Background: a 6 kg aircraft lands on a sprung leg bow bolted under its belly. One plate inside the belly must pass that load to the frames ahead and behind.

Requirements, measured aft from the front frame's rear face:

- The frames' facing sides are 80 mm apart. The front one is 4 mm thick and the rear one 1.6 mm; both can be slotted to suit.
- A 4 mm plywood yoke, cut to suit, stands on the plate from 76 to 80 mm and holds it down.
- The belly floor is flat over 84 mm of width.
- Four M4 bolts come up from the bow, 27 mm either side of centre, at 22.5 and 50.5 mm. They must be fitted from below, without holding a nut.
- The wheels turn freely. Their axles, at 54 mm and 181 mm below the plate, push up with 280 N each and drag aft with 280 N together.
- Build rate: 40 a year.

Drag is the worse half of this landing. It adds 280 × 181 = 51 N·m, which lifts the plate's rear end against the yoke. With the upward load that end carries about 1,040 N, 27 mm behind the rear bolts.

I use 8 mm birch plywood, 82 mm wide to stay on the flat floor. Across the bolt holes its section modulus is 71 × 8² / 6 = 757 mm³, so it sees about 38 MPa. At 6.5 mm thick it would be 57 MPa, more than the 45 to 50 MPa that birch plywood is rated for along its face grain. Across that grain the rating is only about 30 MPa, so the face grain must run fore and aft.

A 28 mm tab at each end is 3.5 mm long. It reaches nearly through the front frame and right through the rear one. The tabs place the plate and give the glue a shear face.

The four 5.5 mm holes take the barrels of M4 tee nuts driven in from above. The bolts pull them into the wood, and nobody has to hold them. The outline is cut by laser; the nuts' holes are drilled.

The part in OpenSCAD (millimetres):

```openscad
// Gear plate. x runs across, y aft, and z up from the plate's underside; the front frame's rear face lies at y = 122.

$fn = 96;

GEAR_FRAME_Y = 120;
BULKHEAD = 4;
GEAR_PLATE = 8;
MAIN_Y = 176;
LEG_WIDE = [50, 15];
LEG_Y = MAIN_Y - (LEG_WIDE[0] - LEG_WIDE[1]) / 2;
LEG_BOLTS = [for (x = [27, -27], y = [-14, 14]) [x, y]];
TEE_NUT = [5.5, 15, 1.1];
GEAR_PLATE_Y = [GEAR_FRAME_Y + BULKHEAD / 2, 202];
GEAR_PLATE_WIDE = 82;
GEAR_TAB = 28;

front = GEAR_PLATE_Y[0];
back = GEAR_PLATE_Y[1];

module plate() {
    linear_extrude(GEAR_PLATE)
        difference() {
            translate([0, (front + back) / 2]) {
                square([GEAR_PLATE_WIDE, back - front], center = true);
                square([GEAR_TAB, back - front + 2 * (BULKHEAD - 0.5)], center = true);
            }
            for (p = LEG_BOLTS)
                translate([p[0], LEG_Y + p[1]])
                    circle(d = TEE_NUT[0]);
        }
}

plate();
```
